This screw closes a box-type wire clamp: its end stands on a brass strap, and turning it draws a threaded steel cage toward its head. With the strap's face as zero, the cage's M3.5 x 0.6 thread lies from 0.1 to 2.7 mm when open and from 2.8 to 5.4 mm when shut. A plastic cover must keep the screw from backing out; it has a rim at 6.7 mm with a 5.7 mm bore, which leads to the front at 15.8 mm, and the bay round the screw is 7.9 mm wide. Fitters use cross or flat drivers at 1.2 N m. Five million a year, in dry cabinets from -25 to 60 °C.

Five million simple round parts belong on a cold header: 23MnB4 wire, headed in two blows, thread rolled, hardened to class 10.9 and zinc-plated.

The shank is 6 mm long, so the cage can travel from fully open to shut and still run on full thread. A collar 6.8 mm across and 0.5 mm thick follows. It cannot pass the cover's 5.7 mm bore, so the screw stays in place when loosened, with 0.2 mm of play. The 5.4 mm head does pass, and ends 10 mm above the strap, within the driver's reach.

The head has a cross recess 1.9 mm deep and a slot 1.1 mm wide and 1 mm deep, so either driver works. The recess's centre goes down 2.2 mm of the 4 mm head and leaves 1.8 mm of solid metal above the shank.

At 1.2 N m the thrust is about 1.2 / (0.2 x 0.0035) = 1.7 kN. On 6.8 mm² of thread section that is 250 MPa, which leaves room for the torsion.

The model, in build123d:

```python
"""Terminal screw. Z = 0 is the underside of the collar, 6 mm above the strap's face; the head points to +Z."""

from build123d import *

DRAFT = 0.6
THREAD_D = 3.5
SHANK_L = 6
COLLAR_D = 6.8
COLLAR_H = 0.5
HEAD_D, HEAD_H, CROWN_D, CROWN_H = 5.4, 4, 4.4, 0.5
CROSS_L, CROSS_W, CROSS_DEPTH, SLOT_W, SLOT_DEPTH = 4, 0.9, 1.9, 1.1, 1  # recess Z2, ISO 4757, with a slot
RECESS_D, RECESS_DEPTH = (3, 1.4), 2.2  # the cone in which the driver's core seats
CUT = Mode.SUBTRACT


def span(size, middle=0):
    return middle - size / 2, middle + size / 2


def outline(corners):
    """Sketches a polygon; a third number rounds that corner."""
    face = Face(Wire.make_polygon([corner[:2] for corner in corners]))
    for u, v, radius in (corner for corner in corners if len(corner) == 3):
        face = face.fillet_2d(radius, [face.vertices().sort_by_distance((u, v))[0]])
    add(face if face.normal_at().Z > 0 else -face)


def box(x, y, z, way=None, radius=0):
    """The solid between three pairs of sizes; with a way, it narrows by the draft in that direction, and may have round corners."""
    solid = Solid.make_box(*[abs(b - a) for a, b in (x, y, z)], Plane((min(x), min(y), min(z))))
    if way:
        root, *sides, end = solid.faces().sort_by(Axis((0, 0, 0), way))
        solid = solid.draft(sides, Plane(root.center(), z_dir=way), DRAFT)
    return solid.fillet(radius, solid.edges().group_by(Axis((0, 0, 0), way))[1]) if radius else solid


def block(x, y, z, way=None, mode=Mode.ADD, radius=0):
    """A rectangular pad or pocket."""
    add(box(x, y, z, way, radius), mode=mode)


HEAD_PROFILE = [(COLLAR_D / 2, 0), (COLLAR_D / 2, COLLAR_H), (HEAD_D / 2, COLLAR_H), (HEAD_D / 2, HEAD_H - CROWN_H), (CROWN_D / 2, HEAD_H),
                (RECESS_D[0] / 2, HEAD_H), (RECESS_D[1] / 2, HEAD_H - RECESS_DEPTH), (0, HEAD_H - RECESS_DEPTH)]
CROSS_ARM = [(CROSS_W / 2, -CROSS_W / 2), (CROSS_L / 2, -CROSS_W / 2), (CROSS_L / 2, CROSS_W / 2)]
CROSS_OUTLINE = [(c * u - s * v, s * u + c * v) for c, s in ((1, 0), (0, 1), (-1, 0), (0, -1)) for u, v in CROSS_ARM]

with BuildPart() as screw:
    with BuildSketch(Plane.XZ):
        outline([(0, -SHANK_L), (THREAD_D / 2, -SHANK_L), (THREAD_D / 2, 0), *HEAD_PROFILE])
    revolve(axis=Axis.Z)
    with BuildSketch(Plane.XY.offset(HEAD_H)):
        outline(CROSS_OUTLINE)  # the wings' ends are upright
    extrude(amount=-CROSS_DEPTH, mode=CUT)
    block(span(HEAD_D), span(SLOT_W), (HEAD_H - SLOT_DEPTH, HEAD_H), mode=CUT)

result = screw.part
```
